A brake at the front of a motor gets its current from the rear, past the stator. This part guides and insulates its two leads on the way.

- Path: a groove in the stack's rim, 6.2 mm wide and 5 mm deep, 106 mm long, its bottom corners rounded to 1 mm. The housing, shrunk on later, closes it.
- Leads: two, each 1.6 mm over the insulation.
- At the front the part also carries the brake's socket, which is bonded round it. The socket's back stands 25 mm ahead of the stack and takes 6 mm of the part.
- The socket must stay in line while a plug slides into it blind.
- Nothing may stand out of the groove, since the hot housing slides over it.
- It is impregnated with the winding, class F.
- 10,000 a year.

The leads need a closed passage and the socket needs a stiff arm, and one straight tube can be both. It is 137 mm long: 106 in the groove, 25 free, and 6 inside the socket. At the rear it ends flush with the stack.

Outside it measures 4.5 x 6 mm. That leaves 0.5 mm under the rim for the housing to pass and 0.1 mm of play on each side for resin. With 0.8 mm walls the inside is 2.9 x 4.4 mm, so the two leads lie side by side, 3.2 mm wide together.

Glass-epoxy laminate of class F insulates, stays stiff in the impregnating oven and bonds well to resin. Common phenolic laminate, on paper or cotton, is good for only about 120 °C, and class F means 155 °C. A soft sleeve would protect the leads, but couldn't hold the socket in line. The section is constant, so the part is simply sawn from tube.

CAD program (build123d, mm):

```python
"""Lead duct. Carries the brake's leads past the stack, and their socket on its front end.

z = 0 is its front end, inside the socket; x runs along the groove's depth.
A name that ends in _AT is a distance behind the face of the motor's front flange.
"""

from build123d import *

SHEET_T, SHEETS, STACK_AT = 0.5, 212, 101
STACK_L = SHEETS * SHEET_T
STACK_END = STACK_AT + STACK_L
CHANNEL_R = 1
DUCT, DUCT_WALL, DUCT_AT = (4.5, 6), 0.8, 70

with BuildPart() as duct:
    with BuildSketch():
        RectangleRounded(*DUCT, CHANNEL_R)
        RectangleRounded(*(size - 2 * DUCT_WALL for size in DUCT), CHANNEL_R - DUCT_WALL, mode=Mode.SUBTRACT)
    extrude(amount=STACK_END - DUCT_AT)

result = duct.part
```
